A small pot hangs on a ball chain by this eye, which is fixed in the PP dome of its lid. Take the floor of the round seat in the dome as datum. The seat is 7.9 mm across. From it a hole 3.6 mm across, with two flats 3.0 mm apart and a 0.3 mm chamfer round its mouth, runs through 1.5 mm of wall to a flat face inside, at least 9 mm across. Behind that face 2.5 mm stays free in the finished pot, and a tool up to 8 mm across can reach it through the lid's mouth. Painted 2.4 mm balls must pass through the eye. The chain can pull with 30 N along the hole's axis, and the eye must neither turn nor rattle. We use 200,000 a year.

The weakest place is the bar over the eye, 1.5 mm thick and 2.4 mm wide with 0.6 mm rounds. At 30 N it sees 25 to 49 MPa, depending on how stiffly the loop's sides hold it. PP yields near 30 MPa, so the eyelet is injection moulded in acetal, which yields above 60 MPa.

The opening is 3.3 mm, so a painted ball passes freely. A 7.6 mm collar rests on the seat's floor, and a tapered post blends the loop into it.

The stem is 3.4 mm across with flats 2.8 mm apart, which stop it turning. Its end is heat staked from inside into a head 6.4 mm across and 1.8 mm high. Collar and head clamp the wall, so nothing rattles. The head takes 39 mm³, so the stem is moulded about 4.7 mm too long.

Eye and flats open in the same direction, so the mould needs no slide.

CAD program (CadQuery, mm):

```python
"""Eyelet. As staked if stud is 0, or else as moulded, with the stem longer by stud in place of the head."""

import cadquery as cq

CORNER = 0.3  # small radii inside the mouldings
COLLAR_D = 7.6
COLLAR_T = 1.7
COLLAR_ROUND = 0.9
LOOP_W, LOOP_H, LOOP_T, LOOP_NECK, LOOP_CROWN = 6.4, 10.2, 2.4, 4, 0.5
LOOP_CORNER, LOOP_ROUND, LOOP_BULGE = 1.3, 0.6, 0.2
POST_D, POST_TOP_D, POST_H, POST_FOOT = 4.5, 2.2, 3, 0.6  # the round post that blends the loop into the collar
EYE_W, EYE_H, EYE_Z, EYE_CORNER = 3.3, 3.3, 7.05, 1.1
STEM_D = 3.4
STEM_FLATS = 2.8
GRIP = 1.5
HEAD_D, HEAD_H = 6.4, 1.8  # the stem's end, heat staked inside the dome


def stem_section(play=0):
    """Round, with two flats that keep the eye from turning"""
    return (
        cq.Sketch()
        .circle(STEM_D / 2 + play)
        .rect(2 * STEM_D, STEM_FLATS + 2 * play, mode="i")
    )


stud = 0

foot, corner = (LOOP_NECK / 2, COLLAR_T / 2), (LOOP_W / 2 - LOOP_BULGE, LOOP_H - LOOP_CROWN)
side = [foot, (foot[0], COLLAR_T), (corner[0], EYE_Z - EYE_H / 2), (LOOP_W / 2, EYE_Z), corner]
eye = (
    cq.Workplane("XZ", origin=(0, LOOP_T / 2, EYE_Z))
    .rect(EYE_W, EYE_H)
    .extrude(LOOP_T)
    .edges("|Y")
    .fillet(EYE_CORNER)
)
eyelet = (
    cq.Workplane("XZ", origin=(0, LOOP_T / 2, 0))
    .moveTo(*foot)
    .spline(side[1:], includeCurrent=True)
    .threePointArc((0, LOOP_H), (-corner[0], corner[1]))
    .spline([(-x, z) for x, z in side[-2::-1]], includeCurrent=True)
    .close()
    .extrude(LOOP_T)
    .edges("|Y")
    .edges(">Z")
    .fillet(LOOP_CORNER)
    .cut(eye)
    .faces("|Y")
    .edges("not <Z")
    .fillet(LOOP_ROUND)
)

collar = (
    cq.Sketch()
    .polygon([(0, 0), (COLLAR_D / 2, 0), (COLLAR_D / 2, COLLAR_T), (POST_D / 2, COLLAR_T),
              (POST_TOP_D / 2, COLLAR_T + POST_H), (0, COLLAR_T + POST_H), (0, 0)])
    .vertices(cq.selectors.NearestToPointSelector((COLLAR_D / 2, COLLAR_T, 0)))
    .fillet(COLLAR_ROUND)
    .reset()
    .vertices(cq.selectors.NearestToPointSelector((POST_D / 2, COLLAR_T, 0)))
    .fillet(POST_FOOT)
    .reset()
)
eyelet = eyelet.union(
    cq.Workplane("XZ").placeSketch(collar).revolve(360, (0, 0, 0), (0, 1, 0))
)

# Solid stem, and the head that draws the collar down and closes the hole
eyelet = eyelet.union(cq.Workplane("XY").placeSketch(stem_section()).extrude(-GRIP - stud))
eyelet = eyelet.edges(
    cq.selectors.BoxSelector((-STEM_D, -STEM_D, -0.1), (STEM_D, STEM_D, 0.1), boundingbox=True)
).fillet(CORNER)
if not stud:
    head = (
        cq.Sketch()
        .ellipse(HEAD_D / 2, HEAD_H)
        .push([(HEAD_D / 2, -HEAD_D / 2)])
        .rect(HEAD_D, HEAD_D, mode="i")
        .reset()
    )
    eyelet = eyelet.union(
        cq.Workplane("XZ", origin=(0, 0, -GRIP))
        .placeSketch(head)
        .revolve(360, (0, 0, 0), (0, 1, 0))
    )

result = eyelet
```
